Design a propeller for the upper motors of a camera drone. It turns anticlockwise seen from above, straight on the motor, and must lift 13 N at 6,500 rpm with no more than 0.25 N m. It sits on a flat seat 10.5 mm across, on a 6 mm stud that is 18 mm long and also takes a 16 mm washer, 1.6 mm thick, and an 8 mm high locknut. The next motor is 495 mm away with the same propeller, so stay within 240 mm of your axis. Another rotor works 100 mm below. Expect grass, dust and strikes; users treat it as a spare and buy it often. 2,400 a year go into new craft.

The motor offers 0.25 x 681 = 170 W. A disc of 330 mm needs 102 W in ideal air for 13 N, which a plain blade can manage; 254 mm would need 133 W, which it hardly could. So it has two blades, 330 mm across, with 165 mm pitch.

As a cheap spare it is moulded in 30 per cent glass-filled nylon. The section has 4 per cent camber and thins from 4 mm at the root to 1.2 mm at the tip. The trailing edge is 0.9 mm, so that the mould fills, then bevelled to 0.3 mm. Seen from above, the blade is 24.5 mm wide at most; along its slope the chord peaks at about 26.8 mm. Inside about 39 mm radius I stop the helix from steepening, at 34°, so the blade can run into a low hub.

Half the thrust, about 105 mm outside the hub's edge, gives 0.68 N m there, or some 35 MPa in a section about 13.5 mm wide and 4 mm thick. At 6,500 rpm the blade's own 7.5 g pull with about 240 N, which adds 6 MPa. Damp, this nylon breaks at about 100 MPa, so the root bears the 41 MPa more than twice over.

The hub is 20 x 8 mm and leaves room for washer and nut. A ring-shaped pocket from below thins it against sink marks and leaves the seat solid.

The part in CadQuery (millimetres):

```python
"""Upper propeller."""

from math import pi, radians, sqrt, tan
import cadquery as cq

DRAFT = 1
PROP_PITCH, ROOT_SLOPE, BLADE_RISE = 165, 0.68, 2.5
EDGE_T, EDGE_LAND, EDGE_BEVEL = 0.9, 0.3, 0.5  # the mould fills no wall under 0.8, so the section ends in a short bevel down to the trailing edge's land
HUB_D, HUB_H, HUB_BORE, HUB_CORE = 20, 8, 6.05, (5.6, 7.6, 5.5)
BLADE_ROWS = [(5, 6.5, -6.5, 4), (21, 9.5, -6, 4), (37, 12, -9, 3.6), (53, 12, -12, 3.2), (69, 11.5, -13, 2.8), (85, 10.5, -12.5, 2.5),
              (101, 9.5, -11, 2.2), (117, 8, -9.5, 1.9), (133, 6.5, -7.5, 1.6), (149, 4.5, -5.5, 1.4), (165, 2.5, -3, 1.2)]
AEROFOIL = [(0.012, 0.31), (0.05, 0.59), (0.15, 0.89), (0.3, 1), (0.5, 0.88), (0.75, 0.52), (1, 0)]  # behind the round nose: share of the chord, share of the thickness
CAMBER, CAMBER_AT = 0.04, 0.4  # shares of the chord, as NACA 44
TAPER = tan(radians(DRAFT))


def half_section(points):
    """The section of a round piece, from (radius, z) points."""
    return cq.Workplane("XZ").polyline(points).close()


def chord_height(r, y):
    """Height of the chord at that radius: a true helix outboard, level where it enters the hub."""
    if r < HUB_D / 2:
        return 0
    return min(r / (2 * HUB_D), 1) * BLADE_RISE + y * min(PROP_PITCH / (2 * pi * r), ROOT_SLOPE)


def mean_line(t):
    """Height of the cambered middle line over the chord, both as shares of the chord."""
    return CAMBER * (1 - ((t - CAMBER_AT) / (CAMBER_AT if t < CAMBER_AT else 1 - CAMBER_AT)) ** 2)


def blade_section(r, lead, trail, thick):
    """One curve runs from the trailing bevel over the back, round the nose and along the face."""
    def spot(t, share, side):
        y, half = lead + (trail + EDGE_BEVEL - lead) * t, (share * (thick - EDGE_T * 0.3) + EDGE_T * t) / 2
        return (y, chord_height(r, y) + (lead - trail) * mean_line((lead - y) / (lead - trail)) + side * half)
    points = [spot(t, share, 1) for t, share in AEROFOIL[::-1]] + [spot(0, 0, 1)] + [spot(t, share, -1) for t, share in AEROFOIL]
    steps = [1 - sqrt(t) for t, _ in AEROFOIL[::-1]] + [1] + [1 + sqrt(t) for t, _ in AEROFOIL]
    land = chord_height(r, trail)
    return (
        cq.Workplane("YZ", origin=(r, 0, 0))
        .spline(points, parameters=steps)
        .lineTo(trail, land - EDGE_LAND / 2)
        .lineTo(trail, land + EDGE_LAND / 2)
        .close()
        .val()
    )


def make_upper_propeller():
    """It turns anticlockwise, seen from above. z = 0 is the middle of the hub, 4 above the seat."""
    sections = [blade_section(*row) for row in BLADE_ROWS]
    inner, outer, deep = HUB_CORE
    low = -HUB_H / 2
    blade = cq.Workplane(obj=cq.Solid.makeLoft(sections))
    rim = HUB_D / 2 - HUB_H / 2 * TAPER * 2
    hub = (
        half_section([(0, low), (rim, low), (HUB_D / 2, 0), (rim, -low), (0, -low)])
        .revolve(360, (0, 0, 0), (0, 1, 0))
        .faces(">Z").workplane(origin=(0, 0, 0))
        .hole(HUB_BORE)
    )
    core = (
        half_section([(inner, low), (outer, low), (outer - 0.2, low + deep), (inner + 0.2, low + deep)])
        .revolve(360, (0, 0, 0), (0, 1, 0))
    )
    return hub.union(blade).union(blade.rotate((0, 0, 0), (0, 0, 1), 180)).cut(core)


result = make_upper_propeller()
```
